A pump's track block is locked by turning a stainless cam shaft, and this plate in the front housing holds the shaft's end down. The datum is the shaft's axis when locked; depths are from the pump's middle.

- The shaft is 10 mm round up to 25.5 mm, then D-shaped up to 29.5 mm: radius 4.9 mm, cut flat 1 mm past the axis. A land on it lies 4.75 mm from the axis, square to a direction 30° left of upright.
- The shaft comes in from above with the flat upright on the left, then turns half a turn. It must be drawn down and held without play.
- The housing's pocket is a rounded triangle, point down, 25 mm wide, from 8.2 mm below to 10.5 mm above the axis, 26 to 30 mm deep, with a root radius of 1.2 mm. It is open above the shaft, 11.3 mm wide at the rim. From 23 mm there is room for a guide; beside it, two lugs punched hot from the pocket's walls will hold the plate in.
- Upward load 105 N, held for weeks. 2,000 a year.

Steel turns under load on this plate, without grease, so I choose acetal, injection moulded.

The plate is a 4 mm thick horseshoe with a hook on one side. Its mouth is 6.35 mm wide: the D-shaped end, 5.9 mm wide when upright, drops through, and once turned it is caught. The hook's underside slopes by 30° to match the land. That draws the shaft down and also presses it against the far flank, which removes the play.

The load acts about 2.7 mm from the hook's root, which is 7.7 mm high; bending there is about 7 MPa, low enough for a lasting load.

Behind the hook a 3 mm deep rib forms a 10.2 mm channel for the shaft's round part. Two shoulders bear on the pocket's rim, while the free ends stay 0.3 mm clear. The front edge is rounded to 1.4 mm to clear the pocket's root, and the mouth flares at the top.

The model, in CadQuery:

```python
"""Lock plate. Its hook draws the cam down; the rib behind it guides the cam shaft's round part.

Origin: the shaft's axis when locked, 26 mm from the pump's middle; y points up and z to the front.
"""

from math import atan2, copysign, cos, hypot, radians, tan
import cadquery as cq

WALL = 3
DRAFT = 0.6
HEAD_DEEP = 33
HEAD_IN = 23
CAM_D = 10
CAM_FLAT = 1
LOCK_TOP = 10.5
CAM_R = 4.9
HOOK_SLOPE = 30
LOCK_T = 4
LOCK_RIB = 2
LOCK_PLAY = 0.1
POCKET_R, LOCK_RELIEF, LOCK_SHOULDER, GATE_FLAT = 1.2, 0.3, 7.5, 0.6
OVER_CENTRE = 0.15  # the cam's land lies so far under its crest


def rounded(corners, grow=0, z=0):
    """The closed outline through counterclockwise corners (x, y, radius), its sides moved out by grow."""
    points = [cq.Vector(x, y, z) for x, y, _ in corners]
    bends = []
    for i, (_, _, radius) in enumerate(corners):
        u = (points[i] - points[i - 1]).normalized()
        v = (points[(i + 1) % len(points)] - points[i]).normalized()
        turn = atan2(u.cross(v).z, u.dot(v))
        corner = points[i] + (u + v).cross(cq.Vector(0, 0, 1)) * (grow / (1 + u.dot(v)))
        r = radius + copysign(1, turn) * grow if radius else 0
        reach = r * tan(abs(turn) / 2)
        middle = corner + (v - u).normalized() * (r / cos(turn / 2) - r)
        bends.append((r, corner - u * reach, middle, corner + v * reach))
    edges = []
    for i, (r, start, middle, end) in enumerate(bends):
        if r:
            edges.append(cq.Edge.makeThreePointArc(start, middle, end))
        edges.append(cq.Edge.makeLine(end, bends[(i + 1) % len(bends)][1]))
    return cq.Wire.assembleEdges(edges)


def drafted(corners, amount):
    """An extrusion that narrows as it leaves its sketch."""
    return cq.Workplane("XY").add(rounded(corners)).toPending().extrude(amount, taper=DRAFT)


def opening(corners, amount):
    """A cutter that widens as it leaves its sketch, so that the walls around it narrow."""
    grow = abs(amount) * tan(radians(DRAFT))
    return cq.Solid.makeLoft([rounded(corners), rounded(corners, grow, amount)], True)


half, neck, land, top = CAM_D / 2 + LOCK_PLAY, -CAM_FLAT - 0.25, CAM_R - OVER_CENTRE, LOCK_TOP - LOCK_RELIEF


def under(x):
    return (x, land / cos(radians(HOOK_SLOPE)) + x * tan(radians(HOOK_SLOPE)))


lock_outline = [(0, -21, 8.3), (13.5, LOCK_TOP, 2), (-13.5, LOCK_TOP, 2)]
outline_low = -21 + 8.3 * hypot(13.5, LOCK_TOP + 21) / 13.5 - 8.3
gate = outline_low + GATE_FLAT  # room for the gate's vestige

# A U that stands open at the top
flare = half + 0.8 * (top - (LOCK_TOP - 2.5)) / 2.5
shoulder = LOCK_SHOULDER - LOCK_RELIEF
u_shape = [
    (-half, -half - 0.3, half - 0.01),
    (half, -half - 0.3, half - 0.01),
    (half, LOCK_TOP - 2.5, 0),
    (flare, top, 0),
    (shoulder, top, 0),  # its shoulders bear on the pocket's rim, clear of the free ends
    (shoulder + 1, top + 1, 0),
    (-shoulder - 1, top + 1, 0),
    (-shoulder, top, 0),
]
hooked = u_shape + [
    (neck - 2.5, top, 0),
    (neck, LOCK_TOP - 3.5, 0.8),
    (*under(neck), 0.8),
    (*under(-half), 1),
]
horseshoe = u_shape + [(-flare, top, 0), (-half, LOCK_TOP - 2.5, 0)]

round_top = (
    cq.Workplane("XY")
    .add(rounded(lock_outline, 0.02))
    .toPending()
    .extrude(LOCK_T)
    .faces(">Z")
    .edges()
    .fillet(POCKET_R + 0.2)
)
plate = (
    drafted(lock_outline, LOCK_T)
    .cut(opening([(-9, gate - 4, 0), (9, gate - 4, 0), (9, gate, 0), (-9, gate, 0)], LOCK_T))
    .cut(opening(hooked, LOCK_T))
    .intersect(round_top)
)

rib_half, rib_t = half + LOCK_RIB, HEAD_IN + LOCK_T + WALL - HEAD_DEEP
rib = drafted(
    [
        (-rib_half, -rib_half, rib_half - 0.01),
        (rib_half, -rib_half, rib_half - 0.01),
        (rib_half, top + 0.5, 0),
        (-rib_half, top + 0.5, 0),
    ],
    rib_t,
).cut(opening(horseshoe, rib_t))

result = plate.union(rib)
```
